The underside of a gripper needs a cover to keep chips and fingers away from its moving wedge. Work from the centre of the housing's lower face, with z = 0 at that face and up into the housing.

The channel to be covered is 44.6 wide along x. There are M3 threads at (±34, ±28). The jaws' inner ends lie at x = ±1 when shut and ±31 when open. They pass above z = 5.2 over their first 10.5 mm, and above z = 1.3 further out. Their finger pads start at x = ±43 when shut and stand 2 mm below the face, and a 1.5 mm radius fills the corner between pad and underside. The wedge comes down to z = 1.5.

Nothing but dirt and stray knocks loads it. The air is dry, with some oil mist. IP40 is the aim, and we build 600 a year.

Only 1.3 mm is free under the jaws, so this is a flat sheet, 1 mm thick, let into the housing's face. That leaves 0.3 to the jaws' flat undersides and 0.5 to the wedge. I use 304 stainless, which needs no coating, laser-cut and tumbled to take off the burr.

The length of 84 stops 1 mm short of the finger pads when shut, and the sheet's upper edge there clears the radius at the pads by 0.2. When the jaws are open, their low part starts at x = 41.5, so the sheet still reaches 0.5 under it and only the 0.3 gap leads to the wedge. The width of 68 rests on nearly 12 mm of housing along each edge of the channel. Four 3.4 mm holes take the M3 screws, and the corners are rounded 5.5.

The part in build123d (millimetres):

```python
"""Sheet cover."""

from build123d import *

PAD_X = 42
SHEET_LENGTH, SHEET_WIDTH, SHEET_THICK, SHEET_R = 2 * PAD_X, 68, 1, 5.5
SHEET_SCREWS = [(sx * 34, sy * 28) for sx, sy in ((-1, -1), (1, -1), (1, 1), (-1, 1))]
M3_CLEAR = 3.4

with BuildPart() as sheet:
    with BuildSketch():
        RectangleRounded(SHEET_LENGTH, SHEET_WIDTH, SHEET_R)
        with Locations(*SHEET_SCREWS):
            Circle(M3_CLEAR / 2, mode=Mode.SUBTRACT)
    extrude(amount=SHEET_THICK)

result = sheet.part
```
